A bag gripper hangs from a robot through this part. From its centre, the robot's adapter lies on top, with M10 threads on a 125 mm circle at 30, 150, 210 and 330 degrees and two 10 mm pins at y = ±62.5. Two 40 mm rails run along x underneath at y = ±115, each bolted with M8 at x = ±122. A press cylinder hangs below from four M8 screws at 30 x 84 mm, whose 8 mm high heads lie on top, in pockets 15 mm wide and 10 mm deep in the adapter. On top stand a valve block of 156 x 56 mm, centred at (-20, -118) with M5 screws 140 mm apart, and an M8 cable post at (126, 14). Gripper and bag weigh 100 kg, and the robot swings them fast through dusty air. Our deburring drum takes pieces up to 300 mm long; 600 are made a year.

Everything bolts to two parallel faces, so a flat plate is enough. It is laser-cut from 12.7 mm 6061-T6, then drilled, tapped and reamed. Aluminium keeps weight off the flange, and anodising protects it.

The outline is 280 x 300 mm. In y it covers the valve block, which reaches to -146 mm, and it still fits the deburring drum. In x it takes in the rail bolts and the cable post.

Strength doesn't set the thickness. Half of 100 kg on each rail, 84 mm outside the adapter's screws, gives 490 x 84 / 6,940 = 5.9 MPa at rest across their holes. The 12.7 mm gives the M8 thread 1.6 diameters and the two pins a long seat.

The pin holes are reamed to 10 mm and locate the gripper. The screw holes have 1 mm of play and only clamp.

The model, in build123d:

```python
"""Head plate."""

import math
from collections import namedtuple
from build123d import *

CUT = Mode.SUBTRACT
PITCH = {4: 0.7, 5: 0.8, 6: 1, 8: 1.25, 10: 1.5, 12: 1.75, 16: 2, 20: 2.5}
CLEAR = {4: 4.5, 5: 5.5, 6: 6.6, 8: 9, 10: 11, 12: 13.5, 16: 17.5, 20: 24}
Drilling = namedtuple("Drilling", "place d depth tap thread pitch flat ream sink", defaults=(0, 0, 0, False, False, 0))  # runs down -z of its place


def lift(z):
    return Pos(0, 0, z)


def spaced(count, first=0.0):
    return [first + 360 * k / count for k in range(count)]


def polar(r, angle):
    return r * math.cos(math.radians(angle)), r * math.sin(math.radians(angle))


def ring(place, r, angles):
    return [place * Pos(*polar(r, a)) for a in angles]


def tapped(places, size, thread, pitch=0):
    pitch = pitch or PITCH[size]
    return [Drilling(p, round(size - pitch + 0.01, 1), thread + 3 * pitch, size, thread, pitch) for p in places]


def outline(points):
    """A face through corners (u, v), or (u, v, radius) where they are rounded."""
    corners, edges = [], []
    for k, p in enumerate(points):
        here, r = Vector(*p[:2]), p[2] if len(p) > 2 else 0
        a, b = ((Vector(*q[:2]) - here).normalized() for q in (points[k - 1], points[(k + 1) % len(points)]))
        half = math.radians(a.get_angle(b)) / 2
        corners.append((here + a * (r / math.tan(half)), here + (a + b).normalized() * (r / math.sin(half) - r), here + b * (r / math.tan(half))) if r else (here,))
    for k, corner in enumerate(corners):
        if (corners[k - 1][-1] - corner[0]).length > 1e-6:
            edges.append(Edge.make_line(corners[k - 1][-1], corner[0]))
        if len(corner) > 1:
            edges.append(Edge.make_three_point_arc(*corner))
    face = Face(Wire(edges))
    return face if face.normal_at().Z > 0 else -face


def oblong(u0, u1, v0, v1, r=0):
    return [(u0, v0, r), (u1, v0, r), (u1, v1, r), (u0, v1, r)]


def turned(profile, place=Location()):
    """A body of revolution through corners (r, z) about the place's z."""
    return place * Solid.revolve(Plane.XZ * outline(profile), 360, Axis.Z)


def drilled(holes):
    """What drills and taps take out."""
    bodies = []
    for h in holes:
        point = 0 if h.flat else 0.3 * h.d
        thread = [(h.tap / 2, 0), (h.tap / 2, -h.thread), (h.d / 2, -h.thread)] if h.tap else [(h.d / 2, 0)]
        mouth = [(h.sink / 2, 0), (h.d / 2, (h.d - h.sink) / 2)] if h.sink else thread
        bodies.append(turned([(0, 0), *mouth, (h.d / 2, -h.depth), (0, -h.depth - point)], h.place))
    return bodies


def plate(points, thickness, holes=(), windows=(), drillings=()):
    """A flat piece on z = 0 with cut holes (x, y, d)."""
    with BuildPart() as part:
        with BuildSketch():
            add(outline(points))
            for window in windows:
                add(outline(window), mode=CUT)
            for x, y, d in holes:
                with Locations((x, y)):
                    Circle(d / 2, mode=CUT)
        extrude(amount=thickness)
        if drillings:
            add(drilled(drillings), mode=CUT)
    return part.part


def corners_of(dx, dy, d):
    return [(i * dx / 2, j * dy / 2, d) for i in (-1, 1) for j in (-1, 1)]


HEAD_PLATE = 12.7
RAIL_Y = 115
PRESS_SCREWS = (30, 84)
VALVE_AT, VALVE_SCREWS = (-20, -118), (140, 0)
RAIL_BOLTS = 122
HEAD_BOLTS = (62.5, (30, 150, 210, 330))
HEAD_DOWELS = (62.5, spaced(2, 90))
HEAD_POST = (126, 14)
HEAD_PLATE_HOLES = [*tapped([Pos(VALVE_AT[0] + s * VALVE_SCREWS[0] / 2, VALVE_AT[1], HEAD_PLATE) for s in (-1, 1)], 5, 15), *tapped([Pos(*HEAD_POST, HEAD_PLATE)], 8, 16),
                    *[Drilling(p, 10, HEAD_PLATE + 3, ream=True) for p in ring(lift(HEAD_PLATE), *HEAD_DOWELS)]]

holes = [(*polar(HEAD_BOLTS[0], a), CLEAR[10]) for a in HEAD_BOLTS[1]] + corners_of(2 * RAIL_BOLTS, 2 * RAIL_Y, CLEAR[8]) + corners_of(*PRESS_SCREWS, CLEAR[8])

result = plate(oblong(-140, 140, -150, 150, 12), HEAD_PLATE, holes, drillings=HEAD_PLATE_HOLES)
```
